One leg of a motion platform has a stiff tube behind its hydraulic cylinder, and this part joins the two; two a year. The cylinder's end is 130 mm square with four M16 cap screws on a 96 mm square, whose 24 mm heads are to bear on this part. Round each screw the end has a recess, 26 mm wide and 16.5 mm deep, that is open toward this part. On the other side, on the same axis, stands a steel tube of 100 mm outside diameter and 10 mm wall. The leg pushes and pulls with up to 63 kN, many times an hour.

In pull, each screw carries 63 / 4 = 16 kN. It sits 67.9 mm from the axis and the tube's outside is at 50 mm, so each corner of the plate bends over a lever of 18 mm: about 282 N m. Across the corner, 84 mm of width at 20 mm thickness gives 5,590 mm³ and a stress of 50 MPa. That is low enough for a load that reverses all day. The plate also bridges the recess under each head: a class 8.8 screw, tightened to about 80 kN, shears it round the 26 mm edge with 49 MPa, which it bears easily.

The outline repeats the cylinder's 130 mm square, so nothing sticks out. The screw heads end 55.9 mm from the axis, or 55.1 mm when a screw lies over in its 17.5 mm hole, which leaves 5 mm to the tube for its weld and no more; a larger weld would lift the heads off their seat. A 5 mm fillet alone is too weak: 63 kN puts 57 MPa on its throat, which stands only 36 MPa over two million pulls. So the tube's end must be bevelled and welded through its whole 10 mm wall, with no more than 4 mm of weld standing out from the tube. That weld carries 22 MPa in pull and as much in push, a swing of 45 MPa, and stands about 50 MPa over two million swings.

The plate is S355, since the tube is welded to it. It is cut by laser, its four 17.5 mm holes are drilled, and it is tumbled. The face toward the cylinder and the seats of the four screw heads are masked from the paint, because paint there would creep and slacken the screws.

CAD program (CadQuery, mm):

```python
"""Extension foot. The screws of the cylinder's end hold it; that end lies on z = 0, and the tube stands on the other face."""

import cadquery as cq

CLEAR = {3: 3.4, 4: 4.5, 5: 5.5, 6: 6.6, 8: 9, 10: 11, 12: 13.5, 16: 17.5, 20: 22, 24: 26}
BLOCK = 130
BLOCK_SCREWS = 96
EXTENSION_FOOT_T = 20

corner = 5

result = (
    cq.Workplane("XY")
    .box(BLOCK, BLOCK, EXTENSION_FOOT_T, centered=(True, True, False))
    .edges("|Z")
    .fillet(corner)
    .faces(">Z")
    .workplane(origin=(0, 0, EXTENSION_FOOT_T))
    .rarray(BLOCK_SCREWS, BLOCK_SCREWS, 2, 2)
    .hole(CLEAR[16])
)
```
